- Job: joins a welding robot's forearm to its roll reducer, turning ±190° at up to 301°/s. A torch cable needs a 50 mm bore through it.
- Datum: the reducer's output face, z = 0, z forward.
- Reducer: 100 mm pilot standing 3 mm or more behind the face; eight M5 threads on an 88 mm circle.
- A 55 mm guard tube is pressed in from the rear, to z = 14.
- Ball bearing 120 x 150 x 16 mm, z = 94 to 110.
- Forearm: face z = 113, 58 mm bore 4 mm deep, eight M5 screws on a 68 mm circle, the first on +x, 5 mm dowel at (0, -52).
- A 10 mm harness coils loosely round the middle at 50 mm radius, then goes forward at that radius through a bush 16 x 20 mm at (-50, 0).
- A cable cheek's foot, two M3 threads at (53, ±6), bears at z = 93.
- Loads: 48 N m torque, about 90 N m bending. 1,000 yearly.

Both ends must run true to each other round a large bore, so the spindle is turned from hollow C45 bar. Reducer pilot, bores and bearing seat are cut in one chucking.

A smooth neck, 62 mm across, leaves the harness room to wind. Its wall is 6 mm, and 3.5 mm where the guard tube sits. There 48 N m gives 48,000 / 17,800 = 2.7 MPa in torsion, and 90 N m at most 90,000 / 8,900 = 10 MPa in bending, so the bore and the coil set its size, not strength.

The rear flange is 106 mm across, which lets the 120 mm bearing slide over it from behind, up to a 126 mm shoulder at the front. The front disc is 20 mm thick and fills the length of the harness's bush.

The eight reducer screws sit behind that disc, so 9.5 mm holes in it, in line with them, let a key through. A 58 mm spigot, 3.5 mm long, centres the forearm.

CAD program (OpenSCAD, mm):

```openscad
// Roll spindle.

$fn = 96;

ROOT_X = 265;  // from the elbow joint's axis to the forearm's rear face
K5 = 0.003;
eps = 0.5;

M5_PITCH = 0.8;  // ISO 261, coarse
M5_DRILL = 4.2;
M3_CLEAR = 3.4;  // ISO 273
M5_CLEAR = 5.5;

ROLL_OUT_D = 100;
ROLL_OUT_Z = 52;
ROLL_OUT_PCD = 88;
ROLL_SEAT_X = 100;
CABLE_WAY_D = 16;
CABLE_WAY_L = 20;  // the wrist motors' plugs pass it one after another
SLEEVE_D = 55;
SPINDLE_L = ROOT_X - ROLL_SEAT_X - ROLL_OUT_Z;
J4_BORE = 50;
ROOT_PILOT = 58;
ROOT_PCD = 68;
CABLE_WAY = [-50, 0];
ROOT_DOWEL = [0, -52];

// The outlines (radius, z), to be revolved about Z.
SPINDLE_OUTSIDE = [
    [53, -3], [53, 8], [31, 8], [31, SPINDLE_L - 20],
    [59.2, SPINDLE_L - 20], [60 + 2 * K5, SPINDLE_L - 19.2],
    [60 + 2 * K5, SPINDLE_L - 3], [63, SPINDLE_L - 3], [63, SPINDLE_L],
    [ROOT_PILOT / 2 - 0.02, SPINDLE_L],
    [ROOT_PILOT / 2 - 0.02, SPINDLE_L + 3],
    [ROOT_PILOT / 2 - 0.5, SPINDLE_L + 3.5]
];
SPINDLE_INSIDE = [
    [J4_BORE / 2, SPINDLE_L + 3.5], [J4_BORE / 2, 14],
    [SLEEVE_D / 2, 14], [SLEEVE_D / 2, 0],
    [ROLL_OUT_D / 2, 0], [ROLL_OUT_D / 2, -3]
];

module lift(z) {
    translate([0, 0, z]) children();
}

module ring(pcd, count, first = 0) {
    for (k = [0 : count - 1])
        rotate(first + k * 360 / count) translate([pcd / 2, 0, 0]) children();
}

// Holes go down from z = 0.
module through_hole(d, depth) {
    lift(-depth - eps) cylinder(d = d, h = depth + 2 * eps);
}

module blind_hole(d, depth) {
    rotate_extrude()
        polygon([[0, eps], [d / 2, eps], [d / 2, -depth], [0, -depth - 0.3 * d]]);
}

// The tap drill goes three pitches deeper than the thread.
module tapped_hole(d, depth, drill, pitch) {
    drill_depth = depth + 3 * pitch;
    rotate_extrude()
        polygon([
            [0, eps], [d / 2, eps], [d / 2, -depth], [drill / 2, -depth],
            [drill / 2, -drill_depth], [0, -drill_depth - 0.3 * drill]
        ]);
}

// A counterbore that ends at z = 0, below metal of the height over.
module sunk_hole(d, depth, sink, over) {
    through_hole(d, depth);
    cylinder(d = sink, h = over + eps);
}

difference() {
    rotate_extrude($fn = 192) polygon(concat(SPINDLE_OUTSIDE, SPINDLE_INSIDE));

    // reducer screws
    ring(ROLL_OUT_PCD, 8, 22.5) rotate([180, 0, 0]) through_hole(M5_CLEAR, 8);

    lift(SPINDLE_L) {
        // ways for the key
        ring(ROLL_OUT_PCD, 8, 22.5) through_hole(9.5, 20);

        // cable way
        translate(CABLE_WAY) through_hole(CABLE_WAY_D, CABLE_WAY_L);

        // forearm screws
        ring(ROOT_PCD, 8) tapped_hole(5, 12, M5_DRILL, M5_PITCH);

        // dowel
        translate(ROOT_DOWEL) blind_hole(5, 8);
    }

    // coil cheek screws
    for (v = [-6, 6])
        translate([53, v, SPINDLE_L - 6.5])
            sunk_hole(M3_CLEAR, CABLE_WAY_L - 6.5, sink = 6, over = 6.5);
}
```
